Four of these, 2,000 a year, stand on the impeller of a leaf loader; they move the air and tear up the leaves and twigs that arrive along the shaft. Each stands radially on the face of an 8 mm thick disc of 457 mm diameter and meets a hub of 80 mm diameter whose front end is 109 mm above that face; a fixed cover with a 254 mm inlet hole lies 161 mm above the face and must be cleared by at least 10 mm. The wheel turns at 3,600 rpm with 36 N m, is balanced after assembly, and has to pass a 466 mm opening.

Centrifugal load decides this part. In 8 mm plate the blade weighs 1.6 kg with its centre 138 mm out: 1.6 × 0.138 × 377² gives about 31 kN. That force acts 67 mm above the disc, so the 188 mm foot alone would see 31,000 × 67 / 47,400 mm³ = 44 MPa in bending. S355 leaves margin for twigs and fatigue at the welds.

It is laser cut, so all four weigh the same, and MIG welded. A 50 mm tab drops 6 mm into the disc to locate it. The root butts on the hub and stops 6 mm short of its front, so the weld can run round the end.

The edge facing the inlet slopes from the hub up to 160 mm radius and has four teeth, 8 mm high, to tear leaves. Their gullets have 4 mm radii against cracks. The highest tooth clears the cover by 12 mm.

The part in CadQuery (millimetres):

```python
"""Impeller blade."""

import cadquery as cq

SHELL_T = 3
ROTOR_T = 8
BORE = 178
DUCT = BORE + 2 * SHELL_T
SHAFT_L = 93
SHOULDER = 12
ROTOR_D = 457
FRONT_GAP = 10
BACK_GAP = 12
TAB_R = 140
TAB_L = 50
EYE_R, TEETH, TOOTH_H, GULLET_R, BLADE_CORNER = 160, 4, 8, 4, 30
HUB_D = 80
HUB_LAND = 6
RECESS_L = 25
END_GAP = 2
BLADE_H, DISC_X = BORE - FRONT_GAP - BACK_GAP - ROTOR_T, BORE / 2 - BACK_GAP - ROTOR_T
SHAFT_END = DUCT / 2 - SHOULDER - SHAFT_L
HUB_L = SHAFT_L + END_GAP + RECESS_L
HUB_X = SHAFT_END + SHAFT_L - HUB_L
HUB_STEP = DISC_X - HUB_X

tip, root, eye = ROTOR_D / 2, cq.Vector(HUB_D / 2, HUB_STEP - HUB_LAND), cq.Vector(EYE_R, BLADE_H)
step = (root - eye) * (1 / (TEETH + 1))
gullets = [eye + step * k for k in range(1, TEETH + 1)]
rise = cq.Vector(step.y, -step.x).normalized() * TOOTH_H
edge = [p for gullet in gullets for p in (gullet - step * 0.3 + rise, gullet)]

blade = (
    cq.Workplane("XY")
    .polyline([
        (root.x, 0), (tip, 0), (tip, BLADE_H - BLADE_CORNER), (tip - BLADE_CORNER, BLADE_H),
        eye, *edge, root,
    ])
    .close()
    .extrude(ROTOR_T / 2, both=True)
    .edges("|Z")
    .filter(lambda e: any((e.Center() - gullet).Length < 0.1 for gullet in gullets))
    .fillet(GULLET_R)
)
tab = cq.Workplane("XY").center(TAB_R, 0).box(TAB_L, 2 * (ROTOR_T - 2), ROTOR_T)

result = blade.union(tab)
```
